- Joins a link to the tail of a gauge's toothed sector for good, and lets the link turn.
- Datum: the sector face on the link's side.
- Sector tail: 0.8 mm thick, 1.1 mm hole.
- Link: 0.5 mm thick, 1.9 mm reamed eye. It needs about 0.05 mm of play on the diameter and 0.3 mm endways.
- On the sector's far side, 1.1 mm is free.
- The link pushes sideways with 0.03 N and turns back and forth by less than 30 degrees.
- No lubricant; 25,000 cycles at -20 to 60 °C.
- Joined on the bench before the sector is fitted; 100,000 a year.

Riveting must grip the sector without pinching the link, so the rivet has a shoulder. It is 1.85 mm in diameter for 0.05 mm of play in the eye, and 0.8 mm long, which leaves 0.3 mm beside the 0.5 mm link. The shoulder seats on the sector and takes the riveting force.

A head 2.8 mm across and 0.5 mm thick overlaps the eye by 0.45 mm all round and keeps the link on. The 1 mm shank passes through the sector and is set to 1.6 mm across and 0.3 mm high, inside the 1.1 mm that is free.

The 0.03 N load decides none of these sizes. Brass C260 is soft enough to head and to rivet, and cold heading forms all the steps from wire.

CAD program (FreeCAD, mm):

```python
"""Tail rivet. A shouldered rivet as set; the link turns on the shoulder."""

import FreeCAD as App
import Part
from FreeCAD import Vector

SECTOR_T = 0.8
LINK_T = 0.5
LINK_HOLE = 1.9
LINK_PLAY = 0.05
LINK_END_PLAY = 0.3
SHOULDER_D, SHOULDER_L = LINK_HOLE - LINK_PLAY, LINK_T + LINK_END_PLAY
RIVET_D = 1
RIVET_HEAD = 2.8
RIVET_HEAD_H = 0.5
RIVET_SET = 1.6
RIVET_SET_H = 0.3
RIVET = [(0, -SHOULDER_L - RIVET_HEAD_H), (RIVET_HEAD, -SHOULDER_L), (SHOULDER_D, 0), (RIVET_D, SECTOR_T), (RIVET_SET, SECTOR_T + RIVET_SET_H)]
steps = RIVET

cylinders = []
for (_, start), (d, end) in zip(steps, steps[1:]):
    cylinders.append(Part.makeCylinder(d / 2, end - start, Vector(0, 0, start)))

piece = cylinders[0].multiFuse(cylinders[1:]).removeSplitter()

result = piece
Part.show(result)
```
